- Shuts the mouth of a stator slot, so that no wire of the winding can slip out toward the rotor or touch the iron.
- Radii are from the motor's axis. The slot's mouth is 2.2 mm wide and opens into the slot at radius 27 mm. There the slot is 4.4 mm wide, and it widens outward by 15° in all.
- Both slot walls are already lined with 0.2 mm film, from radius 27 outward. The lining sticks out 4 mm at each end of the 120 mm core.
- It goes in lengthwise together with the coils, and is varnished in place.
- 230 V a phase, about 120 °C, in oil.
- 72,000 a year: 24 in each motor.

A flat strip across the mouth would leave a gap at each edge where a wire could reach the iron. I bend the closer into a U instead, with its round back toward the mouth at radius 27 mm. Its legs lie inside the lining and lap it by about 3 mm on each side, so the path from copper to iron is always covered.

Polyester film 0.2 mm thick, of a class F grade, stands the heat and takes little of the slot. The piece is 128 mm long, as long as the lining, so the insulation also covers the 4 mm beyond each end of the core.

It is cut with a steel-rule die, a cheap tool for 72,000 plain strips a year, and formed hot. The legs spread outward with the slot's walls, and the wires press them against the lining.

The model, in build123d:

```python
"""Slot closer."""

from math import cos, radians, sin, tan
from build123d import *

FILM = 0.2
STACK = 120
SLOTS = 24
TOOTH = 2.7
SLOT_TOP = 27
SLOT_BOTTOM = 39
LINER_OUT = 4
CLOSER_LAP = 3
SLOT_HALF = 180 / SLOTS  # the teeth have parallel sides
LEAN = radians(SLOT_HALF)
SLOT_CENTRE = (SLOT_BOTTOM + TOOTH / 2) / (1 + sin(LEAN))
CLOSER_CENTRE = (SLOT_TOP - TOOTH / 2 - FILM) / (1 - sin(LEAN))
CLOSER_END = CLOSER_CENTRE + CLOSER_LAP


def slot_r(centre):
    return centre * sin(LEAN) - TOOTH / 2


def slot(inset=0, centre=SLOT_CENTRE, end=SLOT_TOP):
    """The room between two teeth: round about centre, and cut square at end."""
    r = slot_r(centre) - inset
    side = centre - r * sin(LEAN), r * cos(LEAN)
    top = end, side[1] - (side[0] - end) * tan(LEAN)
    with BuildSketch() as room:
        with BuildLine():
            Polyline(side, top, (top[0], -top[1]), (side[0], -side[1]))
            ThreePointArc(side, (centre + (r if end < centre else -r), 0), (side[0], -side[1]))
        make_face()
    return room.sketch


def slot_film(inset, *shape):
    with BuildPart() as film:
        with BuildSketch(Plane.XY.offset(-LINER_OUT)):
            add(slot(inset, *shape))
            add(slot(inset + FILM, *shape), mode=Mode.SUBTRACT)
        extrude(amount=STACK + 2 * LINER_OUT)
    return film.part


result = slot_film(FILM, CLOSER_CENTRE, CLOSER_END)
```
